A spacer is wanted between an axle's shoulder and the ball of its rod end. One design must serve both ends of the axle.

- Journal through it: 13.98 mm.
- Space between shoulder and ball: 2 mm.
- Driven end: steel shoulder with a flat 21 mm across and a 1.5 mm root radius. A sprocket hub ends level with it.
- Idling end: it must bear on a ball bearing's inner ring, 17 mm bore and 21.2 mm outside. The bearing's seal and its 30 mm outer ring lie level with that face and turn against it, so they must not be touched. They do need shielding from grit.
- Other side: the ball's flat, 14 mm bore and 16.9 mm outside.
- An M6 screw clamps the stack with about 6 kN.
- Outdoor use; 100 a year.

The ball's flat is narrow. Between a 14.1 mm bore and 16.9 mm it offers 68 mm², so 6 kN presses with about 88 MPa. The hard limit is bending: the ball presses inside 16.9 mm, and the land bears outside 17.2 mm. With both pressures even, the lever is about 1.8 mm and the ring's section sees about 720 MPa. Plain 304 yields at about 200 MPa, so it would dish and crowd the pressure on to the edges. That and the weather point to a hardened stainless steel, 17-4PH in condition H1025 (yield about 1000 MPa), turned from bar.

On the shoulder side a land 21 mm across and 0.4 mm high is to touch only the shoulder or the bearing's inner ring. Behind it the rim widens to 30 mm. It covers the bearing's seal as a grit shield and stays 0.4 mm clear of the turning outer ring.

The bore's mouth on that side opens to 17.2 mm at 90°. The 1.5 mm root radius ends at 17 mm across, so a centred collar seats on the flat and doesn't ride up the radius. The total thickness is the 2 mm available.

The bore keeps the collar centred. On the 13.98 mm journal a 14.5 mm bore would let it shift 0.26 mm sideways. The land would then reach 0.16 mm past the inner ring, on to the seal, and the mouth's edge would overlap the root radius by 0.15 mm. So the bore is 14.1 mm, +0.05/0, with the land at most 21 mm and the mouth at least 17.2 mm, all three turned in one clamping. The shift is then at most 0.09 mm, and both stay clear.

The part in build123d (millimetres):

```python
"""Axle collar. Its land bears on the axle's shoulder or on the bearing's inner ring, and its mouth clears the shoulder's radius; its rim shields the seal."""

from build123d import *

UP = (Align.CENTER, Align.CENTER, Align.MIN)
COLLAR_D, COLLAR_T, COLLAR_LAND_D, COLLAR_LAND, COLLAR_BORE, COLLAR_MOUTH = 30, 2, 21, 0.4, 14.1, 17.2  # the bore, +0.05/0, keeps it centred

with BuildPart() as part:
    Cylinder(COLLAR_LAND_D / 2, COLLAR_LAND, align=UP)
    with Locations((0, 0, COLLAR_LAND)):
        Cylinder(COLLAR_D / 2, COLLAR_T - COLLAR_LAND, align=UP)
    with Locations(Rot(180, 0, 0)):
        CounterSinkHole(COLLAR_BORE / 2, COLLAR_MOUTH / 2, COLLAR_T, 90)

result = part.part
```
